- Rear wall of the box under a camera drone. Two battery drawers pass through it, and it carries the ends of two payload rails.
- Datum: centreline x = 0, ground z = 0.
- Side walls lean in, from 308 mm across at z = 10 to 272 mm at z = 130. Each has a 16 mm tab, 58 mm up its slope.
- Deck: z = 128 to 130, with 16 mm tabs at x = ±46.
- M3 blocks: (±144.1, 28.7), (±134, 96) and (±22, 123).
- Battery bays: 58 mm wide inside, centred at x = ±92, z = 55 to 128. M3 fixings at x = ±56 and ±128, z = 80; drawer screws at z = 64.
- Rails: M4 at (±30, 21). In a hard landing each pushes up with 100 N.
- Cooling air must enter.
- 100 a year, with no mould.

The landing load runs from the rail screws up to the battery bays, in the panel's own plane, so a thin flat sheet will do. I use 2 mm phenolic laminate. An M4 screw bears on it with 100 N / (4 × 2 mm) = 12.5 MPa.

The hatches are 59 mm wide, giving the bays 0.5 mm a side, and are cut open through the top edge. The deck closes them. That leaves a 125 mm wide middle piece between the hatches, which links the rails to the inner bay screws, and about 44 mm of sheet below them.

Notches take the tabs of deck and sides, so the walls locate each other before any screw goes in. Round reliefs in their corners let square tabs seat fully. Small windows between the fixings admit air. The router cuts all this from flat sheet without a tool of its own, along with a decorative grid of grooves 0.25 mm deep.

The model, in FreeCAD:

```python
"""Rear panel."""

import math

import FreeCAD as App
import Part
from FreeCAD import Vector

M3_CLEAR = 3.4
M4_CLEAR = 4.5
PLATE_T = 2
RIM_Z, DECK_Z = 10, 130
RIM_W = 308
DECK_W = 272
DECK_UNDER = DECK_Z - PLATE_T
LEAN = math.degrees(math.atan2((RIM_W - DECK_W) / 2, DECK_Z - RIM_Z))
SIDE_H = 121
TAB_W, TAB_PLAY, RELIEF_D = 16, 0.1, 3
PLATE_TAB_AT = 58
DECK_END_TAB_X = 46
BLOCK = 10
BLOCK_STAGGER = 4
CORNER_BLOCKS_AT, DECK_BLOCK_X = (24, 92), 26
REAR_WINDOWS = ((0, 27, 16, 24), (0, 49, 44, 11), (36, 47, 8, 8), (64, 19, 20, 10), (99, 19, 8, 11), (126, 19, 6, 9), (96, 45, 8, 9), (121, 45, 7, 10))
WEAVE_PITCH, WEAVE_FROM, WEAVE_ROWS, SEAM_W, SEAM_DEPTH = 26, 11, 4, 1, 0.25  # the seams of the panels' basket weave, routed as grooves
RAIL_X = 30
PAYLOAD_Z = 21
BUMPER_Z = 61
PACK_X = 92
BAY_W = 58
BAY_Z = 55
BAY_H = DECK_UNDER - BAY_Z
BAY_HOLE_X = 36
LATCH_Z = 9
BAY_SCREW_Z = 25
HATCH_PLAY = 0.5  # the hatches are open up to the deck
RAILS, BUMPERS = [[(x, z) for x in (-RAIL_X, RAIL_X)] for z in (PAYLOAD_Z, BUMPER_Z)]
PACKS_X = (-PACK_X, PACK_X)
BAY_HOLES_X = [x + dx for x in PACKS_X for dx in (-BAY_HOLE_X, BAY_HOLE_X)]
BAY_END_HOLES, LATCH_HOLES = [[(x, BAY_Z + z) for x in BAY_HOLES_X] for z in (BAY_SCREW_Z, LATCH_Z)]


def up_side(along, inward=0):
    """x and z of a point that lies so far up the right side panel, and so far in from its outer face."""
    s, c = math.sin(math.radians(LEAN)), math.cos(math.radians(LEAN))
    return RIM_W / 2 - along * s - inward * c, RIM_Z + along * c - inward * s


CORNER_HOLES = [(i * x, z) for i in (1, -1) for x, z in (up_side(at - BLOCK_STAGGER, PLATE_T + BLOCK / 2) for at in CORNER_BLOCKS_AT)]
DECK_BLOCK_HOLES = [(i * (DECK_BLOCK_X - BLOCK_STAGGER), DECK_UNDER - BLOCK / 2) for i in (-1, 1)]


def notch(depth):
    """The notch for a tab, in an edge that runs along x, with a relief for the cutter in each corner."""
    half, relief = TAB_W / 2 + TAB_PLAY, RELIEF_D / 2
    z = -PLATE_T
    a, b = Vector(-half, -depth, z), Vector(2 * relief - half, -depth, z)
    c, d = Vector(half - 2 * relief, -depth, z), Vector(half, -depth, z)
    e, f = Vector(half, depth, z), Vector(-half, depth, z)
    outline = Part.Wire([
        Part.LineSegment(f, a).toShape(),
        Part.Arc(a, Vector(relief - half, -depth - relief, z), b).toShape(),
        Part.LineSegment(b, c).toShape(),
        Part.Arc(c, Vector(half - relief, -depth - relief, z), d).toShape(),
        Part.LineSegment(d, e).toShape(),
        Part.LineSegment(e, f).toShape(),
    ])
    return Part.Face(outline).extrude(Vector(0, 0, 3 * PLATE_T))


def hole(x, y, radius):
    """A round cutter through the plate."""
    return Part.makeCylinder(radius, 3 * PLATE_T, Vector(x, y, -PLATE_T))


def rounded_box(x, y, w, h, radius):
    """A round-cornered cutter through the plate, centred on x and y."""
    box = Part.makeBox(w, h, 3 * PLATE_T, Vector(x - w / 2, y - h / 2, -PLATE_T))
    return box.makeFillet(radius, [e for e in box.Edges if e.BoundBox.ZLength > PLATE_T])


def windows(rows):
    """Round-cornered windows (x, y, width, height), left and right."""
    cut = []
    for x, y, w, h in rows:
        for side_x in {x, -x}:
            if w == h:
                cut.append(hole(side_x, y, w / 2))
            else:
                cut.append(rounded_box(side_x, y, w, h, min(w, h) / 3))
    return cut


def seam_lines(width, rim):
    """The seams of a panel's weave, as pairs of ends; each runs out past the panel's edge."""
    columns, top = round(width / WEAVE_PITCH / 2 - 0.5), rim + SIDE_H + SEAM_W
    upright = [((x, rim - SEAM_W), (x, top)) for x in ((k + 0.5) * WEAVE_PITCH for k in range(-columns, columns))]
    level = [((-width / 2 - SEAM_W, y), (width / 2 + SEAM_W, y)) for y in (rim + WEAVE_FROM + k * WEAVE_PITCH for k in range(WEAVE_ROWS))]
    return upright + level


END_SEAMS = seam_lines(RIM_W, RIM_Z)


def seams(lines):
    cut = []
    for (x0, y0), (x1, y1) in lines:
        corner = Vector(x0 - SEAM_W / 2, y0 - SEAM_W / 2, PLATE_T - SEAM_DEPTH)
        cut.append(Part.makeBox(x1 - x0 + SEAM_W, y1 - y0 + SEAM_W, PLATE_T, corner))
    return cut[0].multiFuse(cut[1:]).removeSplitter()


def end_panel(cut_outs, m3_holes=(), m4_holes=()):
    """An end of the shroud, lying flat with its outer face up."""
    corners = [(-RIM_W / 2, RIM_Z), (RIM_W / 2, RIM_Z), (DECK_W / 2, DECK_Z), (-DECK_W / 2, DECK_Z)]
    outline = Part.makePolygon([Vector(x, y, 0) for x, y in corners + corners[:1]])
    panel = Part.Face(outline).extrude(Vector(0, 0, PLATE_T))

    tab_notch = notch(PLATE_T + TAB_PLAY)
    x, z = up_side(PLATE_TAB_AT)
    cutters = list(cut_outs)
    for at_x, at_y, angle in (
        (-DECK_END_TAB_X, DECK_Z, 0),
        (DECK_END_TAB_X, DECK_Z, 0),
        (x, z, LEAN - 90),
        (-x, z, 90 - LEAN),
    ):
        place = App.Placement(Vector(at_x, at_y, 0), App.Rotation(Vector(0, 0, 1), angle))
        cutters.append(tab_notch.transformed(place.toMatrix()))

    # a set, as some holes may be given twice
    for x, y in {*CORNER_HOLES, *DECK_BLOCK_HOLES, *BAY_END_HOLES, *m3_holes}:
        cutters.append(hole(x, y, M3_CLEAR / 2))
    for x, y in {*RAILS, *m4_holes}:
        cutters.append(hole(x, y, M4_CLEAR / 2))

    panel = panel.cut(cutters).removeSplitter()
    return panel.cut(seams(END_SEAMS)).removeSplitter()


hatches = [rounded_box(x, DECK_UNDER, BAY_W + 2 * HATCH_PLAY, 2 * (BAY_H + HATCH_PLAY), 2) for x in PACKS_X]

result = end_panel(windows(REAR_WINDOWS) + hatches, m3_holes=LATCH_HOLES)
Part.show(result)
```
